Two of these upright ribs, 200 a year, stand in a tracked robot's hull behind the 20 mm shaft that turns its flippers; one holds the gearmotor, the other a sensor. With x forward and z up from the shaft's axis, the rib meets a bulkhead at x = -96.8 (M4 screws at z = ±28), the floor at z = -47 (M3 at x = -19.8) and the lid's 1 mm spacers at z = 47 (M3 at x = -63.8 and -12.8), and must lift out past the shaft. The 52 mm gearbox passes through at x = -65 and shifts 1.2 mm each way against a 1.6 kN chain pull, which acts 25 mm beside the rib's middle; M5 screws clamp its carriage at (-77, ±35) and (-53, -35), M4 screws at (-31.3, ±10) hold a jack block or the sensor, and a 12 mm cable bundle passes at (-50.8, 35).

The rib ties gearbox, bulkhead, floor and lid together, and half of its screws enter its edges. I laser-cut it from 8 mm 6061, which leaves 2 mm of metal on each side of an M4 edge thread. The edges and faces are then drilled and tapped.

The gearbox gets a slot 52.6 mm high with 2.4 mm between its centres, so it slides but can't drop. The front edge stops at x = -11.8, which is 1.8 mm behind the shaft. Only above z = 14 does a nose run 6 mm further, because the front lid thread would otherwise break out of the edge.

The cable hole is 16 mm, for a grommet. It leaves the weakest place: 3.1 mm to the slot and 4 mm to the top. Half the chain's pull there gives 800 / (7.1 × 8) = 14 MPa. Its offset adds at most 40,000 / (26 × 8² / 6) = 144 MPa of bending, and 6061-T6 yields at 276. Jack block and sensor share their holes, so both ribs are alike.

The part in CadQuery (millimetres):

```python
"""Front rib. Origin on the flipper shaft, midway through the plate; x points forward, y up (z in the text above) and z to the robot's right.
The flipper gearbox slides in its slot, to tension the chain."""

import cadquery as cq

SIDES = (-1, 1)  # the two ways along an axis
PITCH = 12.7
WHEEL_TEETH = 38
MAIN_BELT_TEETH = 111
AXLE_Z = 88
WHEELBASE = (MAIN_BELT_TEETH - WHEEL_TEETH) * PITCH / 2
AXLE_X = WHEELBASE / 2
HULL_HEIGHT = 100
BULKHEAD_T = 8
FLOOR_T = 3
FRAME_H = HULL_HEIGHT - 2 * FLOOR_T
WELL_X = (-3, 127)
END_SCREW_Z = (60, 116)  # heights of the bulkhead's M4 screws, in the robot's frame
RIB_T = 8
RIB_SCREW_X = (168, 219)
RIB_END, RIB_NOSE, RIB_FLOOR_X = 220, (6, 33), 212  # a rib ends behind the flipper shaft and lifts out with the motor
RIB_X = WELL_X[1] + BULKHEAD_T
RIB_DUCT_X, RIB_DUCT_Z, RIB_DUCT_D = 181, 123, 16
RIB_EDGE_SCREWS = [(RIB_FLOOR_X, -1), *[(x, 1) for x in RIB_SCREW_X]]  # from below and from above
FLIPPER_GEAR = dict(d=52, length=62, pilot=32, circle=42, screw=5, shaft=12, reach=42, key=(4, 16, 2.5), key_at=17)
JACK_SCREWS = 20
CHAIN_CENTRES, CHAIN_TRAVEL = 65.04, 1.2
CHAIN_JACK_X = 200.5
PINION_POSTS = ((-12, 35), (-12, -35), (12, -35))
THREAD_PITCH = {3: 0.5, 4: 0.7, 5: 0.8, 6: 1, 8: 1.25}
TAP_DRILL = {3: 2.5, 4: 3.3, 5: 4.2, 6: 5, 8: 6.8}
CLEAR = {3: 3.4, 4: 4.5, 5: 5.5, 6: 6.6, 8: 8.5}


def mouth(point, outward):
    """The place of a hole or screw whose mouth or head looks along outward."""
    return cq.Plane(point, normal=outward).location


def tapped(d, depth):
    """A blind thread, with the tap drill's hole and point below it."""
    core, bottom = TAP_DRILL[d] / 2, depth + 3 * THREAD_PITCH[d]
    half = [(0, 0), (d / 2, 0), (d / 2, -depth), (core, -depth), (core, -bottom), (0, -bottom - 0.6 * core)]
    return cq.Workplane("XZ").polyline(half).close().revolve(360, (0, 0, 0), (0, 1, 0)).val()


rear, front = RIB_X - AXLE_X, RIB_END - AXLE_X
top = FRAME_H / 2
nose_x, nose_y = front + RIB_NOSE[0], top - RIB_NOSE[1]
outline = [(rear, -top), (front, -top), (front, nose_y), (nose_x, nose_y), (nose_x, top), (rear, top)]

rib = (
    cq.Workplane("XY")
    .polyline(outline)
    .close()
    .pushPoints([(-CHAIN_CENTRES, 0)])
    .slot2D(2 * CHAIN_TRAVEL + FLIPPER_GEAR["d"] + 0.6, FLIPPER_GEAR["d"] + 0.6)
    .pushPoints([(RIB_DUCT_X - AXLE_X, RIB_DUCT_Z - AXLE_Z)])
    .circle(RIB_DUCT_D / 2)
    .pushPoints([(CHAIN_JACK_X - AXLE_X, s * JACK_SCREWS / 2) for s in SIDES])
    .circle(CLEAR[4] / 2)
    .pushPoints([(x - CHAIN_CENTRES, y) for x, y in PINION_POSTS])
    .circle(5 / 2)
    .extrude(RIB_T / 2, both=True)
)
for z in END_SCREW_Z:
    rib = rib.cut(cq.Workplane(obj=tapped(4, 9).moved(mouth((rear, z - AXLE_Z, 0), (-1, 0, 0)))))
for x, up in RIB_EDGE_SCREWS:
    rib = rib.cut(cq.Workplane(obj=tapped(3, 8).moved(mouth((x - AXLE_X, up * FRAME_H / 2, 0), (0, up, 0)))))

result = rib
```
